Each drone arm folds down by 90° at a split. You have the fixed half, 800 a year. Datum: the split, on the arm's axis, x outward, mm.

Inboard, a clamp block 20 long with a 25 bore grips it round x = -108.5; a 3 mm key pin enters there from below, leaning 6°. The block's outer face has a 27.5 counterbore, square to the arm's axis, with its floor at x = -100.5. Further out, at about x = -46, the piece passes through a 37.5 mouth in the body shell. At the split it meets a 30.94 mm barrel whose 10 mm tongue turns on a 4 x 22 dowel, level and 8.5 below the axis. The stop faces meet at x = 0.

A hand-turned collar locks the joint: M33 x 1.5 from x = -21 to -11, with a plain 33.5 bore from there back to -43. It must not shake loose or let in rain.

A motor plug of 11.9 x 5.3 mm is drawn through. The rotor pulls up with 30 N at x = 162.

Most of this piece is round and concentric, so I turn it from 6061-T6 bar and then mill the fork.

The spigot is 24.95 mm with a 22.5 mm bore. At its shoulder, x = -100.5, the bending is 30 x 262.5 = 7.9 N m, which gives 15 MPa, so the thin wall is safe. The shoulder sets the depth in the block.

With the pivot below the axis, thrust presses the flat faces together above it. The fork is 10.2 mm wide with chamfered mouths, and the dowel is a press fit in 3.98 mm.

The bore stops at x = -12 and leaves a 5 mm web behind the fork. A 14 mm hole, raised 4 mm to stay clear of the pivot, takes a bush and the plug.

Behind the thread a 33.4 mm band carries an O-ring groove with a 31 mm root. A 1.5 mm cord is squeezed 17 % in the collar's bore, which adds friction and keeps out water.

The part in CadQuery (millimetres):

```python
"""Hinge root."""

import math
import cadquery as cq

DIHEDRAL = 6
SPLIT_STATION = 203  # from the aircraft's centre line to the split, along the arm
BARREL_D = 30.94
PIVOT_D, PIVOT_DROP, PIVOT_LENGTH = 4, 8.5, 22
KNUCKLE_R = 5
FORK_GAP = 10.2
FORK_LEAD = 0.6
FORK_DEPTH = 7
WIRE_HOLE_D = 14
WIRE_HOLE_RISE = 4
ROOT_END, ROOT_SHOULDER, ROOT_BORE_END = -119, -100.5, -12
ROOT_SPIGOT_D, ROOT_NECK_D, ROOT_BORE = 24.95, 26.5, 22.5
FLANGE_D, FLANGE_FROM, FLANGE_TO = 35, -48, -44
BAND_D = 33.4
BAND_TO = -37
SEAL_AT = -40
SEAL_ROOT_D = 31
SEAL_W = 2
LOCK_THREAD = 33
LOCK_FROM = -21
LOCK_TO = -10
BLOCK_R = 94
BLOCK_STATION = BLOCK_R / math.cos(math.radians(DIHEDRAL))
KEY_D = 3


def turned(outside, inside):
    """A piece turned about X. Both lists hold (diameter, length) in rising length."""
    points = [(t, d / 2) for d, t in [*outside, *inside[::-1]]]
    return cq.Workplane("XY").polyline(points).close().revolve(360, (0, 0, 0), (1, 0, 0))


def ring_groove(at, width, root):
    """A groove round a turned piece."""
    edges = (at - width / 2, at + width / 2)
    return turned([(root + 6, t) for t in edges], [(root, t) for t in edges])


def fork_lead(gap):
    """The chamfers of the fork, whose mouth is at the end of the knuckle and whose depth runs to -x."""
    depth = FORK_LEAD + 0.5
    mouth = gap / 2 + FORK_LEAD
    return (
        cq.Workplane("XY")
        .polyline([
            (KNUCKLE_R, -mouth),
            (KNUCKLE_R, mouth),
            (KNUCKLE_R - depth, mouth - depth),
            (KNUCKLE_R - depth, depth - mouth),
        ])
        .close()
        .extrude(20, both=True)
    )


ROOT_OUTSIDE = [(ROOT_SPIGOT_D - 0.8, ROOT_END), (ROOT_SPIGOT_D, ROOT_END + 0.4), (ROOT_SPIGOT_D, ROOT_SHOULDER), (ROOT_NECK_D, ROOT_SHOULDER), (ROOT_NECK_D, FLANGE_FROM - 2),
                (ROOT_NECK_D + 4, FLANGE_FROM), (FLANGE_D - 1, FLANGE_FROM), (FLANGE_D, FLANGE_FROM + 0.5), (FLANGE_D, FLANGE_TO), (BAND_D, FLANGE_TO), (BAND_D, BAND_TO),
                (ROOT_NECK_D, BAND_TO), (ROOT_NECK_D, LOCK_FROM), (LOCK_THREAD, LOCK_FROM), (LOCK_THREAD, LOCK_TO - 1), (BARREL_D, LOCK_TO), (BARREL_D, KNUCKLE_R)]
ROOT_INSIDE = [(ROOT_BORE, ROOT_END), (ROOT_BORE, ROOT_BORE_END), (0, ROOT_BORE_END), (0, KNUCKLE_R)]


def knuckle_relief():
    """What is cut away beyond the stop face, round the knuckle."""
    knuckle = cq.Workplane("XZ").center(0, -PIVOT_DROP).circle(KNUCKLE_R - 0.01).extrude(25, both=True)
    return cq.Workplane("XZ").center(5, 0).rect(10, 40).extrude(20, both=True).cut(knuckle)


fork = (
    cq.Workplane("YZ", origin=(-FORK_DEPTH, 0, WIRE_HOLE_RISE - 15))
    .slot2D(30 + FORK_GAP, FORK_GAP, 90)
    .extrude(15)
)
wire_hole = (
    cq.Workplane("YZ", origin=(0, 0, WIRE_HOLE_RISE))
    .circle(WIRE_HOLE_D / 2)
    .extrude(ROOT_BORE_END - 1)
)
pivot_hole = (
    cq.Workplane("XZ", origin=(0, 0, -PIVOT_DROP))
    .circle((PIVOT_D - 0.02) / 2)
    .extrude(20, both=True)
)
pivot_head = (
    cq.Workplane("XZ", origin=(0, PIVOT_LENGTH / 2, -PIVOT_DROP))
    .circle(6 / 2)
    .extrude(-10)
)

tilt = math.radians(DIHEDRAL)
key_plane = cq.Plane(
    origin=(BLOCK_STATION - SPLIT_STATION, 0, 0),
    xDir=(0, 1, 0),
    normal=(-math.sin(tilt), 0, -math.cos(tilt)),
)
key_hole = cq.Workplane(key_plane).circle((KEY_D + 0.1) / 2).extrude(15)

result = (
    turned(ROOT_OUTSIDE, ROOT_INSIDE)
    .cut(ring_groove(SEAL_AT, SEAL_W, SEAL_ROOT_D))
    .cut(knuckle_relief())
    .cut(fork)
    .cut(fork_lead(FORK_GAP))
    .cut(wire_hole)
    .cut(pivot_hole)
    .cut(pivot_head)
    .cut(key_hole)
)
```
